A support for a sunk screw head inside a round tube. One piece must serve two places on a bar stool.

- Tubes: 25.4 mm outside; wall 1.5 mm (footring) or 2 mm (back post). The footring is rolled to a centre-line radius of 207 mm, and its screws come from outside the ring.
- Near wall: a 12.5 mm hole with a 4.5 mm notch centred on its edge at either side, along the tube.
- Far wall: an 8.5 mm hole on the same axis. Another part lies against the outside of this wall.
- Screws: M6 with a 12 mm head, 4.6 mm high, in the footring; M5 with a 9.5 mm head, 3.7 mm high, in the post. Heads may stand at most 2 mm proud.
- Load: 2.9 kN of clamp from the M6, and the friction torque of its head.
- It must stay in line in the tube before the screw is in.
- Wet wiping; the end around the head shows.
- 16,000 a year.

At 16,000 a year, one zinc die casting for both tubes is the cheap answer. It is tumbled and plated.

The body is 12 mm across and 21 mm long from head seat to nose. That leaves the heads 1.7 mm proud in the footring and 1.3 mm in the post. The nose is rounded to the post's 10.7 mm bore radius, and goes home only when it lies in line with the tube. About 58 mm² of it faces the wall round the 8.5 mm hole: 50 MPa at 2.9 kN if all of it touched. In the footring, where that load acts, it doesn't: the bore radius is 11.2 mm and the tube is curved, so the nose lands on the rim of the hole and its outer edge stands 0.04 to 0.12 mm clear. At a yield strength of about 220 MPa, the zinc needs 2900 / 220 = 13 mm² to carry the load. That is a band 0.5 mm wide round the hole, which beds in by about 0.01 mm as the screw is tightened.

An 8.3 mm pilot enters the far hole and stops the bush sliding along the tube. It is 1.3 mm long, less than the thinner wall, so it can't touch the part behind. Two keys run down the body as ribs, stand in the notches and take the head's torque. They end below the crown of either tube.

The 6.4 mm bore widens toward both ends, for two core pins.

CAD program (CadQuery, mm):

```python
"""Bush. Carries a sunk screw head on the far wall of a tube along y, to which its nose is rounded; keys and pilot hold it in both walls."""

import cadquery as cq

tube_d = 25.4
post_wall = 2
sunk_d, bush_d, bush_l = 12.5, 12, 21  # screw heads are sunk on bushes where a press would dimple the tube
notch_d, key_h = 4.5, 2.2  # two keys of each bush stand beside the head in notches of the near wall
pilot_hole, pilot_l, bush_bore = 8.5, 1.3, 6.4  # the pilot of each bush stands in the far wall
cast_play = 0.2  # of the keys and the pilot in their holes

# the keys run down the whole length of the bush
ribs = (
    cq.Workplane("XY")
    .rarray(1, sunk_d, 1, 2)
    .circle((notch_d - cast_play) / 2)
    .extrude(-bush_l, taper=1)
)
nose = (
    cq.Workplane("XZ")
    .slot2D(2 * bush_l, tube_d - 2 * post_wall, 90)
    .extrude(bush_d, both=True)
)
body = (
    cq.Workplane("XY")
    .circle(bush_d / 2)
    .extrude(-bush_l, taper=1)
    .union(ribs)
    .intersect(nose)
)

pilot = (
    cq.Workplane("XY", origin=(0, 0, pilot_l - bush_l))
    .circle((pilot_hole - cast_play) / 2)
    .extrude(-2 * pilot_l, taper=1)
)
pilot_nose = (
    cq.Workplane("XZ")
    .slot2D(2 * (bush_l + pilot_l), tube_d - 2 * (post_wall - pilot_l), 90)
    .extrude(bush_d, both=True)
)

# above the bush, the keys leave room for the screw head
head = cq.Workplane("XY").circle(sunk_d / 2).extrude(key_h, taper=-2)
keys = (
    cq.Workplane("XY")
    .rarray(1, sunk_d, 1, 2)
    .circle((notch_d - cast_play) / 2)
    .extrude(key_h, taper=2)
    .cut(head)
)

bore = (
    cq.Workplane("XY", origin=(0, 0, -bush_l / 2))
    .circle(bush_bore / 2)
    .extrude(bush_l, both=True, taper=-1)
)

result = body.union(pilot.intersect(pilot_nose)).union(keys).cut(bore)
```
